- The standing friction face of a spring-applied holding brake.
- Datum: the friction face, on the shaft's axis, with y up. The plate's body lies in front of that face.
- Friction disc: a lining from 34 to 40.8 mm in diameter presses on it with 141 N. This face takes 0.92 N m.
- Toothed hub: 24 mm across, turns inside the plate.
- Three M3 button-head screws on a 23.5 mm radius at 30°, 150° and 270°. Heads are 1.65 mm high, in front; spacers 5 mm across stand behind.
- Housing: a 54 mm bore round the plate.
- The rim of the next casting, opposite the screw heads, lies 4.36 mm in front of the friction face; an earth screw inside that rim reaches to 3.26 mm.
- Two wires, 1.2 mm thick, pass at the top along the housing's wall.
- About 110 °C, dry, with lining dust. 20,000 plates a year.

A flat ring with a wear face is a stamping. I blank it from DC01, grind it flat so the lining touches all round, and zinc-plate it.

Thickness is bounded in front: 4.36 mm less the 1.65 mm screw heads leaves 2.7 mm. At 2 mm there is still 0.7 mm of air before the heads.

The outside is 53 mm, which slides into the 54 mm housing. The bore is 27 mm: 1.5 mm clear of the hub's teeth, yet well inside the lining's 34 mm edge.

The three screw holes are 3.2 mm. They leave only 1.4 mm to the rim, less than the sheet's thickness, and a punch would bulge it, so they are drilled. The torque is light on them: 0.92 N m at 23.5 mm is 13 N a screw.

At the top the ring is cut off flat, 24 mm above the axis. That opens 3 mm to the housing's wall for the two wires.

The model, in CadQuery:

```python
"""Brake fixed plate.

z = 0 is the front face, under the screw heads, and z points to the rear; the friction face, the brief's datum, is at z = 2.
"""

import math
import cadquery as cq


def polar(r, angle):
    return r * math.cos(math.radians(angle)), r * math.sin(math.radians(angle))


def circle_of(r, count, start=0):
    return [polar(r, start + 360 * k / count) for k in range(count)]


BRAKE_D = 52.96
FIXED_T = 2
BRAKE_PLATE_D = 52
FIXED_BORE = 27
BRAKE_CIRCLE, POST_ANGLE, WIRE_FLAT = 23.5, 30, 24
BRAKE_POSTS = circle_of(BRAKE_CIRCLE, 3, POST_ANGLE)
SPACER_BORE = 3.2


plate = (
    cq.Workplane("XY")
    .circle((BRAKE_PLATE_D + 1) / 2)
    .circle(FIXED_BORE / 2)
    .extrude(FIXED_T)
)
posts = cq.Workplane("XY").pushPoints(BRAKE_POSTS).circle(SPACER_BORE / 2).extrude(FIXED_T)
# the coil's wires pass over this flat
flat = (
    cq.Workplane("XY")
    .box(BRAKE_D, BRAKE_D, FIXED_T, centered=(True, False, False))
    .translate((0, WIRE_FLAT, 0))
)

result = plate.cut(posts).cut(flat)
```
